- Packing under the two tee nuts that hold one wing of a hand-launched drone.
- The nuts sit 22 mm apart on a plywood plate 3 mm thick. Each has a 15 mm flange and a barrel 5.5 mm across and 5 mm long, which points down through the plate.
- The barrels' ends must be flush with the plate's underside: the wing's tongue slides in just 0.5 mm below it.
- Across the line of the nuts, a rib stands 9 mm to one side, and the plate has an opening 16 mm to the other.
- The nuts keep the wing from sliding off; take 14 N sideways on the pair, plus the turning of the screws.
- Dew and dust. One a side, so 1,000 a year.

A 5 mm barrel in a 3 mm plate would stand 2 mm out below and block the tongue, which has only 0.5 mm of room. The pad makes up exactly that difference, so it is 2 mm thick. Making the whole plate 5 mm thick would add weight where no nut needs it.

I cut it by laser from plywood. The nuts' prongs bite into wood, and epoxy bonds the pad to the plate and the nuts' flanges to the pad. I varnish what is still bare only after that, because epoxy on a varnished face holds no better than the varnish does, and I keep the varnish out of the threads.

One pad serves both nuts. That keeps their spacing right during gluing, and neither nut can turn its own pad loose when its screw is tightened. It measures 16 x 38 mm, half a millimetre more than the flanges all round, and stays 1 mm clear of the rib. The two holes are 5.9 mm, an easy fit on the barrels. The corners are rounded by 4 mm.

CAD program (build123d, mm):

```python
"""Nut pad. Doubles the joiner plate to the length of the tee nuts' barrels"""

from build123d import *

CUT = Mode.SUBTRACT
SLIP = 0.2
THIN_PLY = 2
WING_SCREW_Y = (-54, -32)
TEE_NUTS = {3: (11, 4.2, 4), 4: (15, 5.5, 5)}  # flange, barrel, the barrel's length

with BuildPart() as pad:
    with BuildSketch():
        RectangleRounded(TEE_NUTS[4][0] + 1, WING_SCREW_Y[1] - WING_SCREW_Y[0] + TEE_NUTS[4][0] + 1, 4)
        with GridLocations(0, WING_SCREW_Y[1] - WING_SCREW_Y[0], 1, 2):
            Circle(TEE_NUTS[4][1] / 2 + SLIP, mode=CUT)
    extrude(amount=THIN_PLY)

result = pad.part
```
